At the back of a 60 mm stepper motor, this cap holds the rear bearing and covers the wiring, within a 60 mm square less 10 mm at each corner and 25 mm of depth. Measured from its joint with the stator stack, whose bore is 35 H6 and must share the bearing's axis within microns, a 26 × 8 mm bearing ends 7.7 mm back, followed by a spring washer and shim of 1.2 mm together; a wiring board of 27.2 mm radius, with ears out to ±26.5 and ±16.5 mm, lies 6 to 7 mm back, wires reach 13 mm, and a 4.5 mm cable in a 7.5 mm wide bush leaves sideways at 10.5 mm, put in from the stack's side. Four M3 screws on 33 × 52.5 mm arrive from the front and reach 5 mm past the joint, the bearing brings 45 N sideways and the cable 30 N, a centre must reach the shaft's end from behind during assembly, and the yearly need is 30,000.

Die-cast A380 gives the deep hollow and the cable notch in one shot; only the joint side is then turned. The 35.01 mm spigot and the 26.005 mm seat are cut in the same setting, so stack and bearing share an axis. The seat is 7.7 + 1.2 = 8.9 mm deep.

The hollow goes 14.5 mm deep, past the wires, and leaves a 2.5 mm floor in the 17 mm cap. Flat-sided bays to left and right make room for the board's ears. Behind the seat the metal would be 8.1 mm thick, so a 27 mm recess, 5 mm deep, brings it down to 3.1 mm, close to the hollow's 2.5 mm floor. A 10 mm hole there lets the centre through.

The cable notch is a U, open at the joint and flared 2.5°, so the die needs no slide for it and the bush drops in. The M3 threads are 7 mm deep in blind holes, with 1.5 mm of wall toward the hollow.

CAD program (CadQuery, mm):

```python
"""Rear cap."""

from math import radians, tan
import cadquery as cq

FRAME = 60
LOBE_W, LOBE_R, NOTCH_R = 40, 2.5, 4  # the corners are notched to clear the mounting screws
FRONT_L, REAR_L = 11, 17
STACK_L = 31.5
STACK_FRONT = -FRONT_L
STACK_REAR = STACK_FRONT - STACK_L
SHAFT_HOLE_D = 10
TIE_X, TIE_Y = 33, 52.5
TIE_D = 3
TAP_DEPTH, TAP_DRILL_D, TAP_DRILL_DEPTH = 7, 2.5, 8.5
STOCK = 0.6  # left on turned faces
DRAFT_OUT, DRAFT_IN, SHALLOW_DRAFT = 1.2, 2.5, 7.5
CAST_R, EDGE_R = 1, 0.5
CHAMFER = 0.3
REAR_ROOM_R = 28
REAR_ROOM_DEPTH = 14.5
BAY_W, BAY_R, BAY_STEP = 35, 3, 0.1  # a flat-sided bay to each side of that room
HUB_D = 36
SPIGOT_D, SPIGOT_H, SPIGOT_RELIEF = 35.01, 1.7, 0.2  # 35 k6, a light press that centres each cap in the stator's bore
RING_RELIEF_D, RING_RELIEF_DEPTH = 19, 0.7  # clears the bearing's inner ring
REAR_RECESS_D, REAR_RECESS_DEPTH = 27, 5
OUTLET_W, OUTLET_DEPTH = 7.5, 10.5  # the cable's axis lies this far behind the stack
SHOE_R = 19.3
SLOT_R = 26.6
CORE_L = 12.5  # stacked to height: up to one sheet shorter, never longer
MAGNET_T = 2
GLUE_T = 0.05
COLLAR_L = MAGNET_T + 2 * GLUE_T
ROTOR_L, ROTOR_CLEAR = 2 * CORE_L + COLLAR_L, 0.4
ROTOR_FRONT = STACK_FRONT - SPIGOT_H - ROTOR_CLEAR
ROTOR_REAR = ROTOR_FRONT - ROTOR_L  # clears the rear spigot even when thrust presses the wave washer flat
BEARING_W = 8
SEAT_D = 26.005  # H6
SHOULDER_L = 2
WAVE_GAP = 0.7
SHIM_T = 0.5
REAR_BEARING = ROTOR_REAR - SHOULDER_L - BEARING_W
REAR_SEAT_FLOOR = REAR_BEARING - WAVE_GAP - SHIM_T - STACK_REAR  # from the rear cap's joint face

PARTING = cq.Plane(origin=(0, 0, STOCK), xDir=(1, 0, 0), normal=(0, 0, -1))  # looking into the cap


def body_outline():
    """The notched square of the stack and both caps."""
    return (
        cq.Sketch()
        .rect(FRAME, LOBE_W)
        .rect(LOBE_W, FRAME)
        .clean()
        .vertices(cq.selectors.BoxSelector((-LOBE_W / 2 - 1, -LOBE_W / 2 - 1, -1), (LOBE_W / 2 + 1, LOBE_W / 2 + 1, 1)))
        .fillet(NOTCH_R)
        .reset()
        .vertices(">X or <X or >Y or <Y")
        .fillet(LOBE_R)
        .reset()
    )


def coil_room(radius, depth):
    """The cast hollow round a cap's hub, from the raw joint face down to -depth."""
    mouth = (
        cq.Sketch()
        .rect(2 * (radius + BAY_STEP), BAY_W)
        .vertices()
        .fillet(BAY_R)
        .reset()
        .circle(radius)
        .clean()
        .vertices(cq.selectors.BoxSelector((BAY_R - radius, -BAY_W, -1), (radius - BAY_R, BAY_W, 1)))
        .fillet(BAY_R)
        .reset()
    )
    height = depth + STOCK
    hub = cq.Solid.makeCone(
        HUB_D / 2, HUB_D / 2 + height * tan(radians(DRAFT_IN)), height, cq.Vector(0, 0, STOCK), cq.Vector(0, 0, -1)
    )
    return (
        cq.Workplane(PARTING)
        .placeSketch(mouth)
        .extrude(height, taper=DRAFT_IN)
        .cut(cq.Workplane(obj=hub))
        .faces("<Z")
        .edges()
        .fillet(CAST_R)
    )


def cored(diameter, depth, corner=0):
    """A core pin with draft: diameter at z = 0, its tip at -depth."""
    pin = cq.Workplane(
        obj=cq.Solid.makeCone(
            diameter / 2, diameter / 2 - depth * tan(radians(DRAFT_IN)), depth, cq.Vector(0, 0, 0), cq.Vector(0, 0, -1)
        )
    )
    if corner:
        pin = pin.faces("<Z").edges().fillet(corner)
    return pin


def hub_turning(seat_depth):
    """What the lathe takes off a cap's inner side: joint face, spigot and bearing seat."""
    spigot, seat, top = SPIGOT_D / 2, SEAT_D / 2, SPIGOT_H + STOCK
    return (
        cq.Workplane("XZ")
        .polyline([
            (0, -seat_depth), (seat, -seat_depth), (seat, SPIGOT_H - CHAMFER), (seat + CHAMFER, SPIGOT_H),
            (spigot - CHAMFER, SPIGOT_H), (spigot, SPIGOT_H - CHAMFER), (spigot, -SPIGOT_RELIEF), (SHOE_R, -SPIGOT_RELIEF),
            (SHOE_R, 0), (FRAME, 0), (FRAME, top), (0, top),
        ])
        .close()
        .revolve(360, (0, 0), (0, 1))
    )


REAR_SEAT_DEPTH = -REAR_SEAT_FLOOR


def outlet_notch():
    """The U in the rear cap's wall that takes the cable bush, as seen along the cable."""
    flare = (OUTLET_DEPTH + STOCK) * tan(radians(DRAFT_IN))
    return (
        cq.Workplane("YZ", origin=(SLOT_R, 0, 0))
        .moveTo(-OUTLET_W / 2, -OUTLET_DEPTH)
        .lineTo(-OUTLET_W / 2 - flare, STOCK)
        .lineTo(OUTLET_W / 2 + flare, STOCK)
        .lineTo(OUTLET_W / 2, -OUTLET_DEPTH)
        .tangentArcPoint((-OUTLET_W / 2, -OUTLET_DEPTH), relative=False)
        .close()
        .extrude(FRAME / 2 - SLOT_R)
    )


def rear_outside():
    return (
        cq.Workplane(PARTING)
        .placeSketch(body_outline())
        .extrude(REAR_L + STOCK, taper=DRAFT_OUT)
        .faces("<Z")
        .edges()
        .fillet(EDGE_R)
    )


def rear_casting():
    """The rear cap as it leaves the die, which parts at the raw joint face."""
    spigot = cq.Solid.makeCone(
        HUB_D / 2, HUB_D / 2 - SPIGOT_H * tan(radians(SHALLOW_DRAFT)), SPIGOT_H, cq.Vector(0, 0, STOCK)
    )
    recess = cored(REAR_RECESS_D, REAR_RECESS_DEPTH, CAST_R).rotate((0, 0, 0), (1, 0, 0), 180)
    return (
        rear_outside()
        .cut(coil_room(REAR_ROOM_R, REAR_ROOM_DEPTH))
        .union(cq.Workplane(obj=spigot))
        .cut(cored(RING_RELIEF_D, RING_RELIEF_DEPTH, CHAMFER).translate((0, 0, REAR_SEAT_FLOOR)))
        .cut(recess.translate((0, 0, -REAR_L)))
        .cut(cored(SHAFT_HOLE_D, REAR_RECESS_DEPTH).translate((0, 0, REAR_SEAT_FLOOR - RING_RELIEF_DEPTH)))
        .cut(outlet_notch())
    )


point = TAP_DRILL_D / 2 / tan(radians(70))
drill = (
    cq.Workplane("XZ")
    .polyline([(0, 0), (TAP_DRILL_D / 2, 0), (TAP_DRILL_D / 2, -TAP_DRILL_DEPTH), (0, -TAP_DRILL_DEPTH - point)])
    .close()
    .revolve(360, (0, 0), (0, 1))
    .val()
)
cap = (
    rear_casting()
    .cut(hub_turning(REAR_SEAT_DEPTH))
    .copyWorkplane(cq.Workplane("XY"))
    .rarray(TIE_X, TIE_Y, 2, 2)
    .cskHole(TIE_D, TIE_D + 2 * CHAMFER, 90, depth=TAP_DEPTH)
    .copyWorkplane(cq.Workplane("XY"))
    .rarray(TIE_X, TIE_Y, 2, 2)
    .cutEach(lambda loc: drill.moved(loc))
)

result = cap
```
